In a fan's orbit drive this wheel takes its motion from a steel single-start right-hand worm of module 0.6 and 6.9 mm pitch diameter, turning at 1,250 rpm. The axes cross at 90°, 18.45 mm apart, and the wheel turns at 25 rpm. Heights are from the worm's axis. The wheel runs loose on a 15.9 mm steel collar, between a ledge at −3.05 mm and a lid face at +8.7 mm. It is also half of an overload clutch. Two 5 mm balls in the collar, centred 6.1 mm from the axis at +6.5 mm, are pressed outward by about 15 N. They must carry the drive and let go at about 0.23 N m greased, or 0.33 N m dry. To stop the drive, the balls slide 4.5 mm toward the lid and must leave the wheel freely. It works in grease. We need 100,000 a year.

An 18.45 mm centre distance less half the worm's 6.9 mm leaves a 15 mm pitch radius, so 50 teeth of module 0.6. They lean at the worm's lead angle, 4.97°. The face is 6 mm wide. At 0.33 N m a tooth carries 22 N, about 15 MPa at its root. Acetal bears that and runs well on steel, so the blank is moulded and the teeth are hobbed.

A 21 mm hub rises to +8.5 mm, which leaves 0.25 mm of end play between ledge and lid. Its 16 mm bore has eight grooves for the balls. Their flanks slope at 40°, so the balls are pushed back in under overload, and the balls stand only 0.6 mm into them. The grooves run out through the hub's end, so the balls can slide straight into the lid. A ring-shaped recess between hub and rim keeps the web and hub near 2.5 mm, or 1.7 mm behind the grooves, which helps the blank to shrink evenly. The blank's rim is thicker, 3.3 mm, until hobbing leaves 2 mm under the teeth; as they are cut after the blank has shrunk, they still run true.

The model, in FreeCAD:

```python
"""Worm wheel. Its teeth lean at the worm's lead angle. It is loose on the steel collar, and drives it by the balls."""

from math import acos, cos, degrees, pi, radians, sin, tan

import FreeCAD as App
import Part
from FreeCAD import Vector

DRAFT = 1
PLAY = 0.2
SLOPE = tan(radians(DRAFT))
PRESSURE_ANGLE, BACKLASH = 20, 0.07  # the teeth are this much thinner
WORM_M = 0.6
WORM_PITCH_D = 6.9
WHEEL_TEETH = 50
WHEEL_W = 6
WHEEL_R = WORM_M * WHEEL_TEETH / 2
WHEEL_LEAD = pi * WHEEL_TEETH * WORM_PITCH_D
COLLAR_D = 16
BALL_D = 5
BALL_R = 6.1
BALL_Z = 6.5
GROOVES = 8
GROOVE_FLANK = 40
WHEEL_HUB_D, WHEEL_TOP = 21, 8.5


def polar(r, angle):
    return Vector(r * cos(radians(angle)), r * sin(radians(angle)), 0)


def post(d, root, tip, slope=SLOPE):
    """A drafted round along Z, d across at its tip."""
    height = abs(tip - root)
    return Part.makeCone(d / 2 + height * slope, d / 2, height, Vector(0, 0, root), Vector(0, 0, tip - root))


def gear_outline(teeth, module):
    """Involute teeth, the first along +X."""
    alpha = radians(PRESSURE_ANGLE)
    pitch, flank = teeth * module / 2, []
    for height in (-1.25, 0, 1):
        r = pitch + height * module
        roll = acos(min(pitch * cos(alpha) / r, 1))
        half = (module * pi / 2 - BACKLASH) / (2 * pitch) + tan(alpha) - alpha - tan(roll) + roll
        flank.append((r, degrees(half)))
    edges = []
    for k in range(teeth):
        middle = 360 * k / teeth
        left, right = ([polar(r, middle + side * a) for r, a in flank] for side in (1, -1))
        following = polar(flank[0][0], middle + 360 / teeth - flank[0][1])
        edges += [
            Part.Arc(*right).toShape(),
            Part.LineSegment(right[2], left[2]).toShape(),
            Part.Arc(left[2], left[1], left[0]).toShape(),
            Part.LineSegment(left[0], following).toShape(),
        ]
    return Part.Wire(edges)


def ball_groove():
    flank = radians(GROOVE_FLANK)
    apex, floor, mouth = BALL_R + BALL_D / 2 / cos(flank), BALL_R + BALL_D / 2 + PLAY, COLLAR_D / 2 - 0.5
    corners = [
        Vector(r, side * (apex - r) / tan(flank), WHEEL_TOP)
        for r, side in ((mouth, -1), (floor, -1), (floor, 1), (mouth, 1))
    ]
    profile = Part.Face(Part.makePolygon(corners + corners[:1]))
    return profile.extrude(Vector(0, 0, BALL_Z - BALL_D / 2 - WHEEL_TOP))


outline = gear_outline(WHEEL_TEETH, WORM_M)
sections = [
    outline.rotated(Vector(0, 0, 0), Vector(0, 0, 1), 360 * z / WHEEL_LEAD).translated(Vector(0, 0, z))
    for z in (-WHEEL_W / 2, WHEEL_W / 2)
]
wheel = Part.makeLoft(sections, True, True)
wheel = wheel.cut(post(2 * (WHEEL_R - 2.7), WHEEL_W / 2, 2.5 - WHEEL_W / 2))
wheel = wheel.fuse(post(WHEEL_HUB_D, -WHEEL_W / 2, WHEEL_TOP)).removeSplitter()
wheel = wheel.cut(Part.makeCylinder(COLLAR_D / 2, WHEEL_TOP + WHEEL_W / 2, Vector(0, 0, -WHEEL_W / 2)))
groove = ball_groove()
for k in range(GROOVES):
    wheel = wheel.cut(groove.rotated(Vector(0, 0, 0), Vector(0, 0, 1), 360 * k / GROOVES))

result = wheel
Part.show(result)
```
